A rubber safety edge across the tail of a patrol robot stops it when it touches a leg. This part holds the edge's aluminium rail to the chassis.

Datum: the back face of the rail, at its mid-height and mid-length.
- Rail: 488 long, 20 high, with 4.5 mm holes at ±61 and ±183, screwed on from the rear with M4 screws.
- Chassis: two steel plates, 8 thick and 115 wide, centred 168 to each side. They end 20 ahead of the datum, and their middle lies 2 above it.
- The edge must be backed along its whole length and must not give way.
- People will stand on it: 800 N anywhere.
- Coated with the chassis; rain and road salt.
- One per robot, 120 a year.

Twenty millimetres between plates and rail suit a stock square tube, 20 x 20 x 3 in S235. It is sawn to 488 mm, the rail's length, then drilled and welded to the two plates. The flat of its rear face, 10 mm high between the rounded corners, backs the rail along its whole length, and the plates meet its front face near mid-height.

The worst footstep is midway between the plates, where 221 mm is free. Taken as simply supported, 800 N x 221/4 gives 44 N m, or about 52 MPa on 858 mm³. The ends stand out only 18.5 mm.

Four M4 threads are cut in the rear wall alone; 3 mm gives four turns. A touch presses the rail on, but a foot on the rubber, 20.5 mm behind the tube, prises it off about the lower rim of the 10 mm flat: 800 N x 20.5/5 is 3.3 kN, if one screw takes it all. The threads hold about 5 kN each, on 23 mm² in shear. They lie at mid-height, where a vertical load hardly stresses the tube.

The coating does not reach far inside the tube, so with open ends rain and road salt would rust it from within, unseen. Each end therefore takes a push-in plastic plug for 20 x 20 x 3 tube. After coating, the rail is screwed on first, which closes the four threads; then cavity wax is sprayed in from both ends, and the plugs follow. Wax any earlier would foul the threads and spoil the screws' thread-locker.

The model, in build123d:

```python
"""Rear bumper. The origin is the middle of the rubber edge, 20.5 behind the brief's datum; x points forward, z up."""

import math
from build123d import *

REAR_EDGE_D = 28
EDGE_WALL = 2.5
KNEE_R = 150
REAR_HALF = 244
RAIL_W = 9
RAIL_WALL = 1.5
CARRIER_S = 20
CARRIER_WALL = 3
CARRIER_R = 5


def facing(point, z, x=None):
    """A place at point whose z axis looks along z."""
    return Location(Plane(point, x or ((0, 1, 0) if abs(z[0]) > 0.9 else Vector(1, 0, 0) - Vector(z) * z[0] / Vector(z).length ** 2), z))


def lifted(places, by):
    return [p * Pos(0, 0, by) for p in places]


def drill(places, d, depth):
    with Locations(*places):
        Hole(d / 2, depth)


def eased(points, radii):
    """The edges of an open line whose corners are rounded."""
    points, edges = [Vector(p) for p in points], []
    start = points[0]
    for a, b, c, r in zip(points, points[1:], points[2:], radii):
        u, w = (b - a).normalized(), (c - b).normalized()
        half = math.radians(u.get_angle(w)) / 2
        first, last = b - u * r * math.tan(half), b + w * r * math.tan(half)
        edges += [Edge.make_line(start, first)] if (first - start).length > 1e-6 else []
        edges.append(Edge.make_tangent_arc(first, u, last))
        start = last
    return [*edges, Edge.make_line(start, points[-1])]


def along_edge(path, count):
    """Evenly spaced places on a bumper's middle line; z looks out."""
    line = Wire(eased(path, [KNEE_R] * 2))
    return [facing(line @ s, Vector(0, 0, 1).cross(line % s), (0, 0, 1)) for s in [(k + 0.5) / count for k in range(count)]]


REAR_BACK = REAR_EDGE_D / 2 - EDGE_WALL
REAR_PATH = [(0, -REAR_HALF), (0, REAR_HALF)]
REAR_RAIL_HOLES = lifted(along_edge(REAR_PATH, 4), RAIL_WALL - RAIL_W - REAR_BACK)


def along_path(section, path):
    """Sweeps a section, whose x points toward the robot and y up."""
    line = Wire(eased(path, [KNEE_R] * 2))
    sweep(Plane(line @ 0, (line % 0).cross(Vector(0, 0, 1)), -(line % 0)) * section, path=line)


path = REAR_PATH
back = REAR_BACK
holes = REAR_RAIL_HOLES

with BuildSketch() as section:
    with Locations((back + RAIL_W + CARRIER_S / 2, 0)):
        RectangleRounded(CARRIER_S, CARRIER_S, CARRIER_R)
        RectangleRounded(CARRIER_S - 2 * CARRIER_WALL, CARRIER_S - 2 * CARRIER_WALL, CARRIER_R - CARRIER_WALL, mode=Mode.SUBTRACT)
with BuildPart() as tube:  # its inside is waxed and its ends are plugged after coating, once the rail is on
    along_path(section.sketch, path)
    drill(lifted(holes, -RAIL_WALL), 4, CARRIER_WALL)

result = tube.part
```
